At the tail of a robot car, a cross bar has to be held above the floor plate on each side. This part is the upright between them.

- The cross bar's underside is 111 mm above the floor plate's top.
- The floor plate is 5 mm thick, with a 5.5 mm hole on the upright's axis for a screw from below.
- Under the cross bar sits a corner bracket, 20 mm wide. Its vertical leg lies on the upright's outer side, with a 4.5 mm hole 17 mm below the bar.
- The rest of the frame is 20 x 20 mm aluminium profile with 6 mm slots, and M4 slot nuts are in stock.
- Load: half of a 22 kg payload set down on one corner of the tail, 108 N downwards.
- 400 a year, for dry use.

The load is small, so the joints decide this part. A length of the frame's own 20 x 20 profile, sawn to 111 mm, solves both. Its slot takes the M4 nut behind the bracket, so the height of that screw needs no drilled hole. Its 4.2 mm core is ready for an M5 thread.

I tap the lower end 15 mm deep. An M5 x 16 screw through the 5 mm floor then holds over 11 mm. The upper end stays plain, since the cross bar just rests on it.

The section has about 180 mm² of metal, so 108 N gives 0.6 MPa. The saw cuts must be square, because the post's length sets the height of the tail. The profile needs no further finish.

The part in build123d (millimetres):

```python
"""Post."""

from build123d import *

CLEAR = {2.5: 2.9, 3: 3.4, 4: 4.5, 5: 5.5, 6: 6.6}
PROFILE, CORE_D, CORE_FLAT, PROFILE_R = 20, 4.2, 3.9, 1.5
SLOT = [(3.1, 10), (3.1, 8.2), (5.5, 8.2), (5.5, 6.6), (2.8, CORE_FLAT)]
END_TAP, END_BORE = 15, 9
FLOOR_Z = 128
DECK_Z = 262
DECK_T = 3
RAIL_TOP = DECK_Z - DECK_T
RAIL_LOW = RAIL_TOP - PROFILE
POST = RAIL_LOW - FLOOR_Z


def about_y(half):
    return half + [(-x, y) for x, y in reversed(half) if x]


def holes(d, points, plane=Plane.XY, depth=None):
    with Locations(plane), Locations(*points):
        Hole(d / 2, depth)


def profile_outline():
    side = about_y(SLOT) + [(-PROFILE / 2, PROFILE / 2)]
    return [(x * c - y * s, x * s + y * c) for c, s in ((1, 0), (0, 1), (-1, 0), (0, -1)) for x, y in side]


length = POST
tapped_ends = [0]
screwed_at = ()

with BuildPart() as part:
    with BuildSketch() as sketch:
        Polygon(*profile_outline(), align=None)
        fillet(sketch.vertices().filter_by(lambda v: abs(v.X * v.Y) > PROFILE ** 2 / 4 - 1), PROFILE_R)
        Circle(CORE_D / 2, mode=Mode.SUBTRACT)
    extrude(amount=length)
    for z in tapped_ends:
        holes(5, [(0, 0)], Plane.XY.offset(z), END_TAP)
    for z in screwed_at:
        with Locations(Plane.YZ.offset(PROFILE / 2)), Locations((0, z)):
            CounterBoreHole(CLEAR[5] / 2, END_BORE / 2, PROFILE / 2 - CORE_FLAT + 0.2)

result = part.part
```
